An O-ring round a sliding stem sits in an open seat and needs a lid to keep it there. Measure from the top face of the bush that holds it.

- Bush head: bronze, 14.04 mm diameter, standing 3.2 mm above the cylinder floor.
- Seal seat: 10.4 mm wide, 2 mm deep, open at the top; O-ring 7.5 x 1.5 mm.
- Stem: 7.95 mm, sliding 6 mm through the middle without touching the lid.
- The piston comes down over this spot with a hollow 17 mm across, whose roof stops 1.1 mm above the bush.
- Air at up to 8 bar presses the seal down into its seat; only the seal's friction pushes up.
- It must stay on without screws or adhesive. Need: 3,000 a year.

The load is only seal friction, so a thin aluminium ring held by a press fit is enough. It is bored and parted off from 16 mm 6061-T6 bar, whose outside needs no turning.

A 14 mm bore on the 14.04 mm head gives 0.04 mm of interference. The skirt is 2.8 mm long, so it stops 0.4 mm above the cylinder floor and the top seats fully on the bush. The bar's diameter leaves 0.5 mm all round inside the piston's hollow.

The top is 0.8 mm thick, with 0.3 mm left under the hollow's roof. Its 8.4 mm hole clears the stem by over 0.2 mm a side and still covers the outer 1 mm of the seal's seat. A chamfer at the skirt's mouth starts it on the head.

The model, in build123d:

```python
"""Seal cap. Pressed over the bush's head; the air holds the seal away from it"""

from build123d import *

SINK = 0.3  # chamfer at the mouth of a hole
BUSH_HEAD_D = 14
CAP_D, CAP_HOLE, CAP_SKIRT, CAP_THICK = 16, 8.4, 2.8, 0.8

rim, bore, hole = CAP_D / 2, BUSH_HEAD_D / 2, CAP_HOLE / 2
with BuildPart() as cap:
    with BuildSketch(Plane.XZ):
        Polygon((bore + SINK, -CAP_SKIRT), (rim, -CAP_SKIRT), (rim, CAP_THICK), (hole, CAP_THICK), (hole, 0), (bore, 0), (bore, SINK - CAP_SKIRT), align=None)
    revolve(axis=Axis.Z)

result = cap.part
```
